Each of the two tubes in a solvent bottle's cap is gripped and sealed by a small loose ring, squeezed between a finger-tightened nut and the flat floor of a port. Design that ring. Measure heights from the port's floor.

- Tube: 3.18 mm outside, PTFE or FEP. It must slide through by hand and stay where it is put before tightening.
- Port: 5.4 mm bore; the hole in the floor opens to 3.7 mm at its mouth. The ring must seal on the floor.
- Nut: its tip has an internal cone, 4.5 mm across at the mouth, narrowing by 15 degrees a side to 3.3 mm. The tip stands 3.15 mm above the floor at first touch and 2.70 mm when tight, half a turn later.
- Thrust up to 233 N.
- Wetted by water, alcohols and acetonitrile, 4 to 40 °C, with nothing leaching out.
- 20,000 a year.

ETFE resists these solvents and, unlike PTFE, can be injection moulded, which suits 20,000 small rings a year.

The bore narrows from 3.21 mm at the flat face to a 3.15 mm throat, so it is slightly tight on the tube. Above the throat it flares to 3.65 mm to catch the tube's end.

The nose is 4.1 mm across at its tip, 3.9 mm above the floor, and widens at 11 degrees a side. The nut's 15 degree cone therefore touches the thin tip first. Its 0.45 mm of travel closes the tip by 0.12 mm a side, and the throat by about 0.08, onto the tube.

The base is 5.15 mm across, which leaves 0.125 mm a side in the port. Its shoulder is at 2.4 mm, so the tightened nut stays 0.3 mm clear. The outside tapers both ways from the shoulder. The mould parts there, and flash stays off the flat face and the nose.

CAD program (CadQuery, mm):

```python
"""Ferrule."""

from math import radians, tan
import cadquery as cq

FERRULE_D, FERRULE_BASE, FITTING_DRAFT = 5.15, 2.4, 0.5
FERRULE_BORE = 3.15  # snug on 1/8 inch tube, so that it stays where it is put
NOSE_D, NOSE_H, NOSE_ANGLE = 4.1, 1.5, 11
NOSE_MOUTH, NOSE_LEAD = 3.65, 0.5  # lead-in for the tube


def slope(degrees):
    return tan(radians(degrees))


FERRULE_H = FERRULE_BASE + NOSE_H

throat = FERRULE_H - NOSE_LEAD
result = (
    cq.Workplane("XZ")
    .polyline([
        (FERRULE_BORE / 2 + throat * slope(FITTING_DRAFT), 0),
        (FERRULE_D / 2 - FERRULE_BASE * slope(FITTING_DRAFT), 0),
        (FERRULE_D / 2, FERRULE_BASE),
        (NOSE_D / 2 + NOSE_H * slope(NOSE_ANGLE), FERRULE_BASE),
        (NOSE_D / 2, FERRULE_H),
        (NOSE_MOUTH / 2, FERRULE_H),
        (FERRULE_BORE / 2, throat),
    ])
    .close()
    .revolve(360, (0, 0, 0), (0, 1, 0))
)
```
